A 25.4 mm load ball must turn without end in any direction under up to 334 N, on loose 3.175 mm balls that run in this cup, leave the load at its edge and roll back in from a gallery whose outer wall is 16.5 mm from the axis. Taking the deck as datum, the load ball's centre is at 22.2 mm, the cup hangs on a rim at 13.5 mm (39.6 mm inside, 42.6 mm outside) with four lugs 5 mm wide and 1.2 mm high, a stud head below reaches 3.2 mm, and a clamping ring presses on the cup from above, all inside a 42.9 mm bore. We need 40,000 a year, can't grind curved tracks, and expect some water and dust to get in.

The track has to be hard and true without grinding. So the cup is drawn from 1.5 mm DC01, the track is coined to size, and the piece is case hardened to 60 HRC, tumbled smooth and oiled.

The track's radius is the load ball's plus one small ball: 12.7 + 3.175 = 15.875 mm. It runs to 50° from the bottom. There a 3 mm rounded lip leads into a 30° ramp, where the small balls are free of the load and roll back by their own weight.

The flange is 42 mm across, so it lies on the rim and clears the bore. Four notches, 5.3 mm wide and 2 mm deep, fit over the lugs with 0.15 mm a side and centre the cup. The 1.5 mm flange stands 0.3 mm above the lugs, so the clamp bears on the cup.

A 1.5 mm drain at the bottom is too small for the 3.175 mm balls, and sits 1.6 mm above the stud head.

The part in CadQuery (millimetres):

```python
"""Race cup."""

import math
import cadquery as cq

UNIT_H = 34.9
BALL_D = 25.4
BALL_Z = UNIT_H - BALL_D / 2
BASE_H = 13.5
LUGS = 4
NOTCH = (5.3, 2)  # wide and deep
SMALL_D = 3.175  # support balls, 1/8 in
CUP_T = 1.5
CUP_D = 42
CUP_R = BALL_D / 2 + SMALL_D  # coined, then case hardened
CUP_LIP_R = 3
CUP_TOP = BASE_H + CUP_T
RAMP = 30  # slope of the gallery's floor, down which the balls feed back into the race
RAMP_TOP = 17  # radius
DRAIN = 1.5  # less than the room over the stud's head


def polar(center, radius, angle):
    """The point at an angle on a circle."""
    a = math.radians(angle)
    return (center[0] + radius * math.cos(a), center[1] + radius * math.sin(a))


def pressing(thickness):
    """The raceway, the lip where the support balls come free, the ramp on which they return, and the flange."""
    slope = math.radians(RAMP)
    to_ramp = RAMP_TOP * math.sin(slope) + (BALL_Z - CUP_TOP) * math.cos(slope)  # from the load ball's centre
    turn = math.degrees(math.acos((to_ramp + CUP_LIP_R) / (CUP_R + CUP_LIP_R)))

    race_end = -90 + RAMP + turn
    race = (0, BALL_Z)
    lip = polar(race, CUP_R + CUP_LIP_R, race_end)
    bend = (RAMP_TOP + CUP_LIP_R * math.tan(slope / 2), CUP_TOP - CUP_LIP_R)
    under_r = CUP_R + thickness
    under_lip_r = CUP_LIP_R - thickness

    return (
        cq.Workplane("XZ")
        .moveTo(0, BALL_Z - CUP_R)
        # upper side, from the axis outward
        .threePointArc(polar(race, CUP_R, (race_end - 90) / 2), polar(race, CUP_R, race_end))
        .threePointArc(polar(lip, CUP_LIP_R, 90 + RAMP + turn / 2), polar(lip, CUP_LIP_R, 90 + RAMP))
        .lineTo(*polar(bend, CUP_LIP_R, 90 + RAMP))
        .threePointArc(polar(bend, CUP_LIP_R, 90 + RAMP / 2), polar(bend, CUP_LIP_R, 90))
        .lineTo(CUP_D / 2, CUP_TOP)
        # underside, back to the axis
        .lineTo(CUP_D / 2, CUP_TOP - thickness)
        .lineTo(*polar(bend, under_lip_r, 90))
        .threePointArc(polar(bend, under_lip_r, 90 + RAMP / 2), polar(bend, under_lip_r, 90 + RAMP))
        .lineTo(*polar(lip, under_lip_r, 90 + RAMP))
        .threePointArc(polar(lip, under_lip_r, 90 + RAMP + turn / 2), polar(race, under_r, race_end))
        .threePointArc(polar(race, under_r, (race_end - 90) / 2), (0, BALL_Z - under_r))
        .close()
        .revolve(360, (0, 0), (0, 1))
    )


drain = cq.Workplane("XY").circle(DRAIN / 2).extrude(CUP_TOP)
notch = (
    cq.Workplane("XY")
    .box(2 * NOTCH[1], NOTCH[0], CUP_TOP, centered=(True, True, False))
    .edges("|Z")
    .fillet(CUP_T / 2)
)
notches = (
    cq.Workplane("XY")
    .polarArray(CUP_D / 2, 0, 360, LUGS)
    .eachpoint(lambda loc: notch.val().moved(loc))
)

cup = pressing(CUP_T).cut(drain).cut(notches)

result = cup
```
